Design the larger gear of a first reduction between a small motor and a worm shaft.
- The pinion has 11 teeth of module 0.8, 12 mm wide, with a profile shift of +0.4 module. The axes are 44.4 mm apart.
- The ratio should be close to 9.1.
- The worm shaft is 17 mm thick, with a 5 × 5 × 20 key, 2 mm of whose height stands out. A shoulder carries the gear's lower end, a circlip holds its upper end 23 mm above that, and the pinion's teeth begin 11.5 mm above the shoulder.
- Peak torque on the worm shaft is 34.5 N m, in both directions, at up to 660 rpm.
- From 10 mm above the shoulder upward, the room round the shaft has a radius of 45 mm, and the gear dips in oil. Below that the shaft stands in a 47 mm bore, which holds a circlip and a shim ring of 37 mm inside diameter.
- 2,000 a year.

A ratio of 9.1 on 11 teeth means 100. At module 0.8 the pair then fits 44.4 mm without any net shift, so this gear takes -0.4 module against the pinion's +0.4. It comes out 81 mm across, inside the 90 mm room.

The tooth force is 34.5 N m / 40 mm = 860 N. Over a face of 11 mm that bends the small teeth at about 240 MPa, so the gear is 16MnCr5, turned, hobbed and case hardened. The face is 1 mm narrower than the pinion's, which allows for some error in height.

Eleven millimetres would be too short for the key. A hub 30 mm across therefore runs 12 mm down to the shoulder, and the bore is 23 mm long in all. The key's 15 mm of straight flank then bears at 4.06 kN / (15 × 2 mm) = 135 MPa. The keyway is broached right through.

CAD program (CadQuery, mm):

```python
"""Spur wheel. z = 0 is the underside of the teeth, 12 mm above the shaft's shoulder."""

import math
import cadquery as cq

SPUR_M = 0.8
SPUR_Z = 100
SPUR_SHIFT = 0.4
SPUR_B = 11
SPUR_HUB = 12
SPUR_PLAY = 0.06
WORM_END_D = 17


def sin(angle):
    return math.sin(math.radians(angle))


def cos(angle):
    return math.cos(math.radians(angle))


def tan(angle):
    return math.tan(math.radians(angle))


def polar(r, angle):
    return r * cos(angle), r * sin(angle)


def half_tooth(r, count, pitch_d, play, shift, pressure=20):
    """Half the angle that an involute tooth takes at this radius; the shift is in mm."""
    base = pitch_d / 2 * cos(pressure)
    unwound = lambda r: math.degrees(math.sqrt(max((r / base) ** 2 - 1, 0)) - math.acos(min(base / r, 1)))
    return 90 / count + math.degrees((2 * shift * tan(pressure) - play) / pitch_d) + unwound(pitch_d / 2) - unwound(r)


def tip_r(module, count, shift):
    return module * (count / 2 + 1 + shift)


def teeth(module, count, play, shift):
    """Involute teeth, 2.25 modules deep, the first on +x; the shift is in modules."""
    tip = tip_r(module, count, shift)
    root = tip - 2.25 * module
    middle = (root + tip) / 2
    half = lambda r: half_tooth(r, count, module * count, play, module * shift)
    outline = cq.Workplane("XY").moveTo(*polar(root, -half(root)))
    for turn in (360 * k / count for k in range(count)):
        outline = (
            outline
            .threePointArc(polar(middle, turn - half(middle)), polar(tip, turn - half(tip)))
            .threePointArc(polar(tip, turn), polar(tip, turn + half(tip)))
            .threePointArc(polar(middle, turn + half(middle)), polar(root, turn + half(root)))
            .threePointArc(polar(root, turn + 180 / count), polar(root, turn + 360 / count - half(root)))
        )
    return outline.close()


def chamfered_bore(d, z0, z1, lead=0.5):
    return [(d / 2 + lead, z0), (d / 2, z0 + lead), (d / 2, z1 - lead), (d / 2 + lead, z1)]


SPUR_HUB_D = 30
SPUR_KEYWAY = (5, WORM_END_D / 2 + 2.3)

hub = cq.Workplane("XY").circle(SPUR_HUB_D / 2).extrude(-SPUR_HUB)

bore = (
    cq.Workplane("XZ")
    .polyline([(0, -SPUR_HUB), *chamfered_bore(WORM_END_D, -SPUR_HUB, SPUR_B), (0, SPUR_B)])
    .close()
    .revolve(360, (0, 0, 0), (0, 1, 0))
)

# A hub's keyway toward +x.
width, to = SPUR_KEYWAY
keyway = (
    cq.Workplane("XY", origin=(0, 0, -SPUR_HUB))
    .box(to, width, SPUR_HUB + SPUR_B, centered=(False, True, False))
)

result = (
    teeth(SPUR_M, SPUR_Z, SPUR_PLAY, -SPUR_SHIFT)
    .extrude(SPUR_B)
    .union(hub)
    .cut(bore)
    .cut(keyway)
)
```
